- Flexible, airtight edge between a loudspeaker's cone and its frame; it also helps to centre and return the cone.
- Datum: the frame's flat seat, z = 0, forward positive.
- Seat: from 90.7 to 99.6 mm across. A card ring, 93 to 99 mm across, is glued on top.
- Cone: rim 70 mm across, front edge at z = 0.25, paper 0.25 mm thick. Its back slopes inward and rearward at 25 degrees and is free for glue over 6.6 mm.
- Travel: 2 mm each way. Nothing may stand in front of z = 2.25 at rest.
- With the cone's rear spring, at most 0.7 N/mm in all.
- Wanted working radius, to the middle of the flexing part: 40 mm.
- Household air and light. 5,000 a year.

A single shallow, round roll is soft and light, and it moves without buckling. It is pressed from 0.25 mm cloth, impregnated and coated to make it airtight, then die cut.

The roll spans radii of 35.6 to 44.3 mm, so its middle lies at 40 mm. It is 2.8 mm deep and holds over 10 mm of cloth. At 2 mm of travel the straight distance across is only 8.9 mm, so the cloth stays slack.

It dips backwards. A forward roll this deep would stand beyond the 2.25 mm limit.

The inner lip follows the cone's back at 25 degrees and ends level with the bottom of the roll. The outer lip is flat, 99 mm across, and gives about 4 mm of glue width on the seat. Both bends into the roll have a 0.7 mm radius, to avoid a crease.

The model, in OpenSCAD:

```openscad
// Surround. Here z = 0 is the front of the flat outer lip, 0.25 mm in front of the frame's seat.

$fn = 96;

PAPER = 0.25;
CLOTH = 0.25;
CONE_D = 70;
RIM_ANGLE = 25;
FOLD_R = 0.7;
ROLL_D = 88.6;
ROLL_DEPTH = 2.8;  // inverted roll
RING_D = 99;
LAP = ROLL_DEPTH / sin(RIM_ANGLE);  // the surround's inner lip is trimmed level with its roll

thickness = CLOTH;

crest = [CONE_D / 2 + PAPER / sin(RIM_ANGLE), 0];
lip = [ROLL_D / 2, 0];
slope = [cos(RIM_ANGLE), sin(RIM_ANGLE)];
below = [slope.y, -slope.x];  // square to the lap, towards the back

// the roll's arc through crest and lip
half = (lip.x - crest.x) / 2;
roll_r = (half^2 + ROLL_DEPTH^2) / (2 * ROLL_DEPTH);
roll_c = [crest.x + half, roll_r - ROLL_DEPTH];

// centres of the folds: one touches the lap and the roll, the other the roll and the flat ring
reach = roll_r + FOLD_R;
start = crest + below * FOLD_R - roll_c;
along = start * slope;
crest_c = roll_c + start - slope * (along + sqrt(along^2 - start * start + reach^2));
lip_c = [roll_c.x + sqrt(reach^2 - (roll_c.y + FOLD_R)^2), -FOLD_R];

// directions from the folds' centres to the roll's centre
crest_a = atan2(roll_c.y - crest_c.y, roll_c.x - crest_c.x);
lip_a = atan2(roll_c.y - lip_c.y, roll_c.x - lip_c.x);

// Points of an arc from angle a to angle b, without its first point.
function arc(c, r, a, b) =
    let (n = ceil(abs(b - a) / 360 * $fn))
    [for (i = [1:n]) let (t = a + (b - a) * i / n) c + r * [cos(t), sin(t)]];

// The surround's line, from the inner lip outwards, at a depth below its front.
function surround_line(depth) =
    let (r = FOLD_R - depth)
    concat(
        [crest - slope * LAP + below * depth, crest_c - below * r],
        arc(crest_c, r, 90 + RIM_ANGLE, crest_a),
        arc(roll_c, reach - r, 180 + crest_a, 180 + lip_a),
        arc(lip_c, r, lip_a, 90),
        [[RING_D / 2, -depth]]
    );

front = surround_line(0);
back = surround_line(thickness);

rotate_extrude($fn = 360)
    polygon(concat(front, [for (i = [len(back) - 1:-1:0]) back[i]]));
```
